A talking toy robot needs the back of its head, which also holds the loudspeaker. Datum: z from the floor, y backward from the plane where the head's halves meet.

Requirements:
- The front half has 5.2 mm screw bosses that end at y = -8 (x = 0, z = 252) and y = -4 (x = ±17.8, z = 213), for 2.6 mm screws with 4.9 mm heads. Its seam lip is 1 mm high and 0.76 mm thick, and starts 0.82 mm under the skin.
- The speaker is 28 mm across with a 1.1 mm rim. It faces backward, with the rim's face at y = 26, z = 230. A clamp bar holds it with 2.3 mm screws at x = ±19.3, seated at y = 16.5.
- The neck passes a 20.2 mm square hole in a body wall from z = 198.7 to 200.3, and must neither turn nor pull out at 67 N.
- Sound must get out, and small fingers must not get in.
- 100,000 a year at low cost.

Speaker and screws lie along the front-to-back direction, and the upright neck is halved by the plane where the head parts, so one two-plate mould forms the piece in ABS without slides. Walls are 1.6 mm.

The speaker drops into a ring with a 28.3 mm bore and rests on a ledge. Behind it, 19 holes of 2.2 mm let the sound out: one in the middle, six on a 4.6 mm radius and twelve on 9.2 mm. They are too small for a finger. Two 4.8 mm posts carry the clamp.

The three screws sit in 5.5 mm wells that open at the back. Each well reaches 1.2 mm over the tip of its front boss, so the halves are centred before the screws pull. A rebate 1.1 mm deep takes the lip, and four small keeper ribs stand behind it so that the front skin can't be pushed in.

Half of a square spigot and of a 25 mm flange complete the neck. The flange reaches 2.4 mm past the hole on each side.

CAD program (CadQuery, mm):

```python
"""Head rear."""

import math
import cadquery as cq

SHARP = "sharp"  # marks a corner in an outline; between corners the outline is a smooth curve
WALL = 1.6
DRAFT, PIN_DRAFT = 1, -0.6
NECK_R, NECK_TOP = 20.5, 200.3
FACE = [(22.8, 202.5), (26.3, 210.5), (28.2, 219), (28.7, 229), (27.6, 240), (23.1, 249.5), (13, 256.4), (0, 258.7)]  # radius, height
HEAD_LONG = 1.13  # depth over width
JAW_Z, CAP_RISE = 204.6, 2.7
CAP_REAR = [(0, 214), (15, 216), (23, 221), (27.4, 227, SHARP), (37, 227, SHARP), (37, 266, SHARP), (0, 266)]
CAP_ROOM_REAR = [(0, 214.3), (15, 216.5), (24, 224), (37, 230, SHARP), (37, 266, SHARP), (0, 266)]
CHEEK = [(23.9, 207, SHARP), (33, 209, SHARP), (33, 219, SHARP), (26.7, 218.6, SHARP)]
EAR = dict(at=(24, 222.3), steps=[(10.3, 11.2), (6.5, 13.1)], neck=(8.7, 8.4))
SEAM_SKINS, SEAM_H, SEAM_GAP = (0.82, 1.58), 1, 0.05  # how far under the skin the lip begins and ends
HEAD_KEEPERS = [(10, 259), (24, 249)]  # on either side
BOSS_D, CLEAR_D, WELL_D, SPIGOT = 5.2, 2.9, 5.5, 1.2  # for 2.6 mm tapping screws
SMALL_BOSS_D = 4.8
SMALL_PILOT_D = 1.8
HEAD_SCREWS = [(0, 252, -8), (17.8, 213, -4), (-17.8, 213, -4)]
HEAD_SPIGOT, HEAD_FLANGE, SHUT_OFF = 10, 12.5, 3  # two half widths, and the draft of notches
SPEAKER_D = 28
SPEAKER_Y = 26
SPEAKER_Z = 230
CLAMP_X = 19.3
CLAMP_Y = 16.5


def tan(degrees):
    return math.tan(math.radians(degrees))


def polar(radius, degrees):
    return radius * math.cos(math.radians(degrees)), radius * math.sin(math.radians(degrees))


def pair(solid):
    return [solid, solid.mirror("YZ")]


def block(x0, x1, z0, z1, y0, y1, draft=DRAFT):
    """A block that has these sizes at y0 and narrows by its draft toward y1."""
    less = abs(y1 - y0) * tan(draft)
    ends = [
        cq.Wire.makePolygon(
            [
                cq.Vector(x0 + d, y, z0 + d),
                cq.Vector(x1 - d, y, z0 + d),
                cq.Vector(x1 - d, y, z1 - d),
                cq.Vector(x0 + d, y, z1 - d),
            ],
            close=True,
        )
        for y, d in ((y0, 0), (y1, less))
    ]
    return cq.Solid.makeLoft(ends, True)


def post(x, z, y0, y1, d, draft=0.0):
    """A round post or hole along y, d across at y0 and growing by its draft toward y1."""
    place = cq.Location(cq.Plane((x, y0, z), (0.6, 0, 0.8), (0, y1 - y0, 0)))
    length = abs(y1 - y0)
    if draft:
        return cq.Solid.makeCone(d / 2, d / 2 + length * tan(draft), length).moved(place)
    return cq.Solid.makeCylinder(d / 2, length).moved(place)


def outward(line, t):
    return line.tangentAt(t).cross(cq.Vector(0, 0, 1))


def curve(points, grow):
    """Points along the smooth curve through (radius, height) points, moved outward by grow."""
    line = cq.Edge.makeSpline([cq.Vector(r, h) for r, h in points])
    return [line.positionAt(i / 120) + outward(line, i / 120) * grow for i in range(121)]


def symmetric(right):
    """A whole outline from its right half, which starts and ends on the middle line."""
    points = right + [(-p[0], *p[1:]) for p in reversed(right[1:-1])]

    def straight(i):
        return points[i][0] == 0 and SHARP not in points[i] and SHARP in points[i - 1] and points[i - 1][1] == points[i][1]

    return [p for i, p in enumerate(points) if not straight(i)]


def traced(outline, step):
    """An anticlockwise outline as runs from corner to corner; each run lists places, with the way outward at each."""
    corners = [i for i, p in enumerate(outline) if SHARP in p]
    places = [cq.Vector(p[0], p[1]) for p in outline]
    lines = [
        cq.Edge.makeSpline((places * 2)[a:b + 1])
        for a, b in zip(corners, [*corners[1:], corners[0] + len(places)])
    ]

    def mitre(a, b):
        return (a + b) * (1 / max(1 + a.dot(b), 0.5))

    runs = []
    for before, line, after in zip([lines[-1], *lines], lines, [*lines[1:], lines[0]]):
        count = max(2, round(line.Length() / step))
        ways = [
            mitre(outward(before, 1), outward(line, 0)),
            *(outward(line, i / count) for i in range(1, count)),
            mitre(outward(line, 1), outward(after, 0)),
        ]
        runs.append([(line.positionAt(i / count), way) for i, way in enumerate(ways)])
    return runs


def walled(rings):
    """The solid inside ruled walls that join ring to ring; a ring is runs of points, and the first and last are flat."""
    rings = [[cq.Edge.makeSpline(run, parameters=[float(i) for i in range(len(run))]) for run in ring] for ring in rings]
    walls = [cq.Face.makeRuledSurface(a, b) for low, high in zip(rings, rings[1:]) for a, b in zip(low, high)]
    first, last = [cq.Face.makeFromWires(cq.Wire.assembleEdges(ring), []) for ring in (rings[0], rings[-1])]
    return cq.Solid.makeSolid(cq.Shell.makeShell([first, *walls, last])).fix()


def moved_out(place, way, out, y):
    return cq.Vector(place.x + way.x * out, y, place.y + way.y * out)


def hit(solid, x, z):
    """Where the skin lies over x, z, and its normal there; None beside it."""
    line = cq.Edge.makeLine(cq.Vector(x, 99, z), cq.Vector(x, -1, z))
    ends = [v.Center() for v in line.intersect(solid).Vertices()]
    if not ends:
        return None
    place = max(ends, key=lambda p: p.y)
    skin = solid.facesIntersectedByLine((x, 99, z), (0, -1, 0))[0]
    return place, skin.normalAt(place)


def depth_of(solid, x, z):
    found = hit(solid, x, z)
    return found[0].y if found else 0


def bevelled(outline, under, over, bevel, out=0.0, rise=0.0):
    """A tool along the pull whose walls follow an outline, and lean in by bevel between the skins of two bodies; they lean further where
    they face up a slope."""
    def ruling(place, way):
        foot = moved_out(place, way, out + bevel / 2, 0)
        found = hit(under, foot.x, foot.z)
        lean = rise * max(0, -found[1].x * way.x - found[1].z * way.y) if found else 0
        top = moved_out(place, way, out - bevel / 2 - lean, 0)
        low = (found[0].y if found else 0) - 0.6
        high = max(depth_of(over, top.x, top.z) + 0.6, low + 2, 0 if found else 7)
        return [
            moved_out(place, way, *level)
            for level in (
                (out + bevel / 2 + 0.3, -8),
                (out + bevel / 2, low),
                (out - bevel / 2 - lean, high),
                (out - bevel / 2 - lean - 0.3, 70),
            )
        ]

    runs = [[ruling(*spot) for spot in run] for run in traced(outline, 4)]
    for run, following in zip(runs, [*runs[1:], runs[0]]):
        run[-1] = following[0]
    return walled([[[points[k] for points in run] for run in runs] for k in range(4)])


def relief(outline, rise, bevel=1.2):
    """A panel with bevelled edges that stands rise above the face."""
    over = face(rise)
    return over.intersect(bevelled(outline, face(0), over, bevel, rise=0.7 * rise))


def under_relief(outline, rise, wall):
    """The room behind such a panel, which keeps the wall even."""
    over = face(rise - wall)
    return over.intersect(bevelled(outline, face(-wall), over, 1, -wall, 0.7 * rise))


def disc(grow, at, steps, neck):
    """A stepped round cap on a joint, facing +x from at; its faces are coned for draft."""
    points = [(-2, 0), (-2, neck[0] + grow)]
    if grow == 0:
        points += [(neck[1], neck[0]), (neck[1] + 0.2, steps[0][0])]
    start = len(points)
    for (r, high), inner in zip(steps, [*(s[0] for s in steps[1:]), 0]):
        r = min(r, neck[0]) if grow else r
        points += [(high + grow - (r - inner) * tan(6), r + grow), (high + grow, inner + grow if inner else 0)]
    outline = cq.Face.makeFromWires(cq.Wire.makePolygon([cq.Vector(x, r) for x, r in reversed(points)], close=True), [])
    if grow == 0:
        rims = [v for v in outline.Vertices() if any(abs(v.X - x) + abs(v.Y - r) < 0.01 for x, r in points[start::2])]
        outline = outline.fillet2D(0.8, rims)
    origin, along = cq.Vector(0, 0, 0), cq.Vector(1, 0, 0)
    outline = outline.rotate(origin, along, 90)
    return cq.Solid.revolve(outline, -180.0, origin, along).translate(cq.Vector(at[0], 0, at[1]))


def bosses(far=60):
    """The wells that take the tips of the front half's screw bosses."""
    return [post(x, z, y - SPIGOT, far, WELL_D + 2.5, 0.7) for x, z, y in HEAD_SCREWS]


def screw_holes():
    """The wells' bores, clearance holes and spigot seats."""
    return [
        tool
        for x, z, y in HEAD_SCREWS
        for tool in (
            post(x, z, y + WALL, 60, WELL_D, 0.7),
            post(x, z, y - 1, y + WALL + 1, CLEAR_D),
            post(x, z, y, y - 2, BOSS_D + 0.15, 5),
        )
    ]


def boxed(solids, gap):
    boxes = [solid.BoundingBox() for solid in solids]
    return [
        cq.Solid.makeBox(
            box.xlen + 2 * gap, box.ylen + 2 * gap, box.zlen + 2 * gap,
            cq.Vector(box.xmin - gap, box.ymin - gap, box.zmin - gap),
        )
        for box in boxes
    ]


def keeper(room, x, z):
    """A rib on the rear wall, notched for the lip, that reaches past the parting."""
    rim = face_line(CAP_RISE - WALL)
    low, high = 0.0, 1.0
    for _ in range(40):  # closes in on the place nearest to x, z
        middle = (low + high) / 2
        if (cq.Vector(x, 0, z) - rim.positionAt(middle)).dot(rim.tangentAt(middle)) > 0:
            low = middle
        else:
            high = middle
    along = rim.tangentAt(low)
    out = cq.Vector(0, 1, 0).cross(along)
    at = cq.Location(cq.Plane(rim.positionAt(low), out, along))
    rib = block(-2.2, 0.5, -0.5, 0.5, -1.5, 25, -0.6).moved(at)
    root = rib.intersect(room)
    tooth = block(-2.2, 0.5, -0.5, 0.5, -1.5, 0, -0.6).moved(at)
    notch = block(-0.04, 3, -2, 2, SEAM_H + 2 * SEAM_GAP + 0.1, -2, -3).moved(at)
    return root.fuse(tooth).cut(notch)


def seamed(shell, breaks):
    """The half shell with its rebate and keepers. The seam stops short of the ribs and openings in breaks."""
    deep = SEAM_H + 2 * SEAM_GAP
    for rim in head_room(SEAM_SKINS[0] - SEAM_GAP).faces("<Y").vals():
        rebate = cq.Solid.extrudeLinear(rim, cq.Vector(0, deep, 0))
        shell = shell.cut(rebate.cut(*boxed(breaks, 0.3)))
    room = head_room(SEAM_SKINS[0]).val()
    for place in HEAD_KEEPERS:
        for rib in pair(keeper(room, *place)):
            shell = shell.union(rib)
    return shell


def neck(grow, low, high):
    half = cq.Solid.makeCylinder(NECK_R + grow, 30, cq.Vector(0, 0, 185), cq.Vector(0, 0, 1), 180)
    return half.intersect(block(-30, 30, low, high, 0, 30, 0.75))


def face_line(grow):
    """The outline of the face in the parting plane, from the jaw up to the crown."""
    points = [cq.Vector(p.x, 0, p.y) for p in curve([*FACE, (-FACE[-2][0], FACE[-2][1])], grow)[::6] if p.x > 3]
    top = cq.Vector(0, 0, FACE[-1][1] + grow)
    return cq.Edge.makeSpline([*points, top], tangents=[points[1] - points[0], cq.Vector(-1, 0, 0)])


def face(grow):
    line = face_line(grow)
    start, top = line.startPoint(), line.endPoint()
    foot = cq.Vector(0, 0, start.z)
    rim = cq.Wire.assembleEdges([line, cq.Edge.makeLine(top, foot), cq.Edge.makeLine(foot, start)])
    turned = cq.Solid.revolve(cq.Face.makeFromWires(rim, []), 180.0, cq.Vector(0, 0, 0), cq.Vector(0, 0, 1))
    return turned.transformGeometry(cq.Matrix([[1, 0, 0, 0], [0, HEAD_LONG, 0, 0], [0, 0, 1, 0], [0, 0, 0, 1]]))


def head_skin():
    chin_z = NECK_TOP + 0.1
    cheek, other_cheek = pair(relief(CHEEK, 0.9, 0.6))
    ear, other_ear = pair(disc(0, **EAR))
    return (
        cq.Workplane(obj=face(0))
        .union(relief(symmetric(CAP_REAR), CAP_RISE, 1.6))
        .union(cheek)
        .union(other_cheek)
        .intersect(block(-50, 50, JAW_Z, 280, 0, 50))
        .union(neck(0, chin_z, 208))
        .union(ear)
        .union(other_ear)
    )


def head_opening():
    inside = HEAD_SPIGOT - WALL
    return block(-inside, inside, 190, 204, 0, inside, SHUT_OFF)


def head_room(wall):
    chin_z = NECK_TOP + 0.1
    ear, other_ear = pair(disc(-wall, **EAR))
    return (
        cq.Workplane(obj=face(-wall))
        .intersect(block(-50, 50, JAW_Z + wall, 280, 0, 50))
        .union(under_relief(symmetric(CAP_ROOM_REAR), CAP_RISE, wall))
        .union(neck(-wall, chin_z + wall, 210))
        .union(ear)
        .union(other_ear)
    )


def speaker_seat():
    return post(0, SPEAKER_Z, SPEAKER_Y - 2, 40, SPEAKER_D + 3, 1).cut(
        post(0, SPEAKER_Z, SPEAKER_Y, 10, SPEAKER_D + 0.3, 2),
        post(0, SPEAKER_Z, 41, 10, SPEAKER_D - 3.6, 0.6),
    )


def head_shell():
    fittings = [speaker_seat(), *pair(post(CLAMP_X, SPEAKER_Z, CLAMP_Y, 40, SMALL_BOSS_D, 0.6))]
    flange_top = NECK_TOP - WALL - 0.4
    shell = (
        head_skin()
        .union(block(-HEAD_SPIGOT, HEAD_SPIGOT, flange_top - 1, NECK_TOP + 1, 0, HEAD_SPIGOT, SHUT_OFF))
        .union(block(-HEAD_FLANGE, HEAD_FLANGE, flange_top - 1.8, flange_top + 0.1, 0, HEAD_FLANGE))
    )
    for boss in bosses(0):
        shell = shell.union(boss)
    shell = shell.cut(head_room(WALL).val().cut(*bosses(), *fittings))
    for tool in [head_opening(), *screw_holes()]:
        shell = shell.cut(tool)
    return seamed(shell, [*bosses(), head_opening()])


def make_head_rear():
    grille = [(0, 0), *(polar(4.6, a) for a in range(0, 360, 60)), *(polar(9.2, a) for a in range(0, 360, 30))]
    holes = (
        cq.Workplane("XZ", origin=(0, SPEAKER_Y, SPEAKER_Z))
        .pushPoints(grille)
        .circle(2.2 / 2)
        .extrude(SPEAKER_Y - 45)
    )
    rear = head_shell().cut(holes)
    for pilot in pair(post(CLAMP_X, SPEAKER_Z, CLAMP_Y - 1, CLAMP_Y + 7.5, SMALL_PILOT_D, PIN_DRAFT)):
        rear = rear.cut(pilot)
    return rear


result = make_head_rear()
```
